- Sits on each end of a wound stator tooth and keeps the coil's end turns off the steel.
- Heights start at the stack's end face; radii start at the shaft axis.
- Below: a tooth 10 wide from radius 37.5 to 50, flaring to a shoe inward and a yoke outward, with a 2.5 hole at radius 53.3.
- Beside: slot liners 0.25 thick that stand 2.3 out of the stack along the tooth's flanks.
- Around: 46 turns of 1.12 wire, wound tight between radius 37.9 and 49.7. The end turns build 4.4 thick at the inside and 6.4 at the outside.
- Above, at one end of the tooth only: a ring-shaped board, 1.6 thick, at height 10.5, with a 2.2 hole at radius 51.2. It is soldered in place.
- The next tooth is 30° away.
- Class F heat, flame-retardant.
- 144,000 a year.

Heat of class F, solder close by and a tight winding rule out the common plastics. PPS-GF40 stands all three and is flame-retardant by nature. At this number it is injection moulded.

The foot is 2.5 mm thick and carries the tooth's outline on, so the liners lap 2.3 mm over the seam and no wire sees bare steel. Above it a drum 10.5 mm wide, the tooth plus two liners, caps the liners' edges. The wire bends over its top at 3.5 mm, with 0.9 mm corner radii.

Two cheeks hold the coil. The inner one reaches 8.5 mm, since the turns there end at 7.9. The outer one reaches 10.5 mm, above turns that end at 9.9, and so carries the board. A 1.9 mm peg goes up through the board's hole, and a 2.3 mm peg goes down into the stack.

The tool parts at the top of the foot. Cheeks and pegs taper away from it, so no slides are needed.

The part in CadQuery (millimetres):

```python
"""Tooth insulator."""

import math

import cadquery as cq

DRAFT = 1.5
TOOTH_W = 10
SHOE_X = 37.5
YOKE_X = 50
PILOT_HOLE_X, PILOT_HOLE = 53.3, 2.5
LINER_T = 0.25
FOOT_H, DRUM_H, DRUM_RADIUS, INSULATOR_H = 2.5, 3.5, 0.9, 10.5
PEG_X, PEG_D, PEG_H = 51.2, 1.9, 2.4
COIL_X = 37.85

flank, front, back = TOOTH_W / 2, SHOE_X - 1.9, YOKE_X + 2.5
side = [(front, flank + SHOE_X - front), (SHOE_X, flank), (YOKE_X, flank), (YOKE_X, 12), (back, 12), (PILOT_HOLE_X + 1.4, 3)]

# The foot carries the tooth's outline on, so that the liners lap over the seam
insulator = (
    cq.Workplane("XY")
    .polyline([*side, *((x, -y) for x, y in side[::-1])])
    .close()
    .extrude(FOOT_H)
    .edges("|Z").edges(">>X[-2]").fillet(0.6)
    .edges("|Z").edges(">X").fillet(1)
)

# the coil's end is wound over this; it caps the liners' edges
drum_bottom = flank + LINER_T
drum_top = drum_bottom - (DRUM_H - FOOT_H) * math.tan(math.radians(DRAFT))
drum = (
    cq.Workplane("YZ", origin=(SHOE_X - 1, 0, 0))
    .polyline([(-drum_bottom, FOOT_H), (drum_bottom, FOOT_H), (drum_top, DRUM_H), (-drum_top, DRUM_H)])
    .close()
    .extrude(YOKE_X - SHOE_X + 2)
    .edges("|X").edges(">Z").fillet(DRUM_RADIUS)
)
insulator = insulator.union(drum)

for x0, x1, y, height in ((front, COIL_X - 0.1, 8.6, INSULATOR_H - 2), (YOKE_X - 0.2, back, 12, INSULATOR_H)):  # the coil's cheeks
    cheek = (
        cq.Workplane("XY", origin=((x0 + x1) / 2, 0, FOOT_H))
        .placeSketch(cq.Sketch().rect(x1 - x0, 2 * y).vertices().fillet(0.6))
        .extrude(height - FOOT_H, taper=1)
    )
    insulator = insulator.union(cheek)

# goes up through the board's hole
peg = cq.Workplane("XY", origin=(PEG_X, 0, INSULATOR_H)).circle(PEG_D / 2).extrude(PEG_H, taper=2)
# goes into the stack's pilot hole
pilot = cq.Workplane("XY", origin=(PILOT_HOLE_X, 0, 0)).circle(PILOT_HOLE / 2 - 0.1).extrude(-1.5, taper=4)

result = insulator.union(peg).union(pilot)
```
